Guide and seal a polished 5 mm rod where it passes a 5 mm aluminium plate. The rod slides 9.7 mm and back, ten times a minute, and rocks 1.5° each way about a point near 5 mm above the datum. It is greased. A keyhole cut in its lower end rises to 3.8 mm above the datum at the top of the stroke, and the guiding land and the seal must stay above it. Splash water comes from below; electronics are above.

Datum: the top of a 7.5 mm reamed seat in the plate, z up along the hole. Above it the hole opens as a 118° cone to 9 mm. The seat is 2.6 mm long, and below it the hole widens to 8 mm.

The seal is an O-ring, 5 mm inside with 1 mm cord, to be squeezed about 20% and replaceable from above. The next bush is 9.3 mm away, so stay under 9.2 mm across. The housing runs warm, up to about 60 °C, and the ring's drag must never work the part loose. 1,600 a year.

The rod must rock without jamming, so it may touch the guide only over a short length. That land is 5.1 mm in bore and 1.3 mm high, centred 5.15 mm above the datum, so it starts at 4.5 mm, 0.7 mm above the keyhole's highest point. Below it the bore is 5.9 mm. At the lower end, 8.65 mm away, 1.5° moves the rod 0.23 mm, and it has 0.45.

Acetal slides well on steel and turns cleanly from rod. The O-ring sits just above the land in a 6.6 mm groove: (6.6 - 5) / 2 = 0.8 mm for a 1 mm cord, a 20% squeeze. It pops in past a 5.7 mm lip.

The shank is 0.08 mm over its seat, but acetal relaxes when warm, so the press fit can't be trusted alone. A 7.85 mm barb springs out under the seat and stops the bush from being dragged upward. A conical shoulder, 8.8 mm across, stops it going down.

The model, in FreeCAD:

```python
"""Rod bush. It guides a rod through the base plate; the O-ring pops in past its upper lip"""

import math
import FreeCAD as App
import Part
from FreeCAD import Vector

EDGE, LEAD_IN = 0.3, 0.5
BUSH_D = 7.5
BUSH_PRESS = 0.08
BUSH_L = 3.5
BUSH_FLANGE = 8.8
BUSH_H = 8.3
BUSH_CONE = 118  # its shoulder sits in the cone that the spotting drill leaves
BUSH_GRIP = 2.6
BARB_D = 7.85
BARB_PLAY = 0.15
BARB_LAND = 0.15
BARB_NOSE = 7.3
BUSH_BORE, BUSH_LIP, BUSH_LAND, BUSH_LAND_Z, BUSH_LAND_H = 5.9, 5.7, 5.1, 4.5, 1.3  # the rod rocks 1.5 degrees each way on this short land, above its keyhole
ROD_GLAND_D = 6.6
ROD_GLAND_H = 1.5


def cone_z(d):
    """The height at which a bush's seat is d across."""
    return (d - BUSH_D) / 2 / math.tan(math.radians(BUSH_CONE / 2))


GLAND_Z = BUSH_LAND_Z + BUSH_LAND_H
BARB_Z = -BUSH_GRIP - cone_z(BARB_D) - BARB_PLAY

r, flange, bore, lip, land, gland = (BUSH_D + BUSH_PRESS) / 2, BUSH_FLANGE / 2, BUSH_BORE / 2, BUSH_LIP / 2, BUSH_LAND / 2, ROD_GLAND_D / 2
points = [(bore, EDGE - BUSH_L), (bore + EDGE, -BUSH_L), (BARB_NOSE / 2, -BUSH_L), (BARB_D / 2, BARB_Z - BARB_LAND), (BARB_D / 2, BARB_Z),
          (r, BARB_Z), (r, cone_z(2 * r)), (flange, cone_z(BUSH_FLANGE)),
          (flange, BUSH_H), (lip + EDGE, BUSH_H), (lip, BUSH_H - EDGE), (lip, GLAND_Z + ROD_GLAND_H), (gland, GLAND_Z + ROD_GLAND_H),
          (gland, GLAND_Z), (land, GLAND_Z), (land, BUSH_LAND_Z), (bore, BUSH_LAND_Z - LEAD_IN)]
profile = Part.Face(Part.makePolygon([Vector(x, 0, z) for x, z in points + points[:1]]))
bush = profile.revolve(Vector(0, 0, 0), Vector(0, 0, 1), 360)

result = bush
Part.show(result)
```
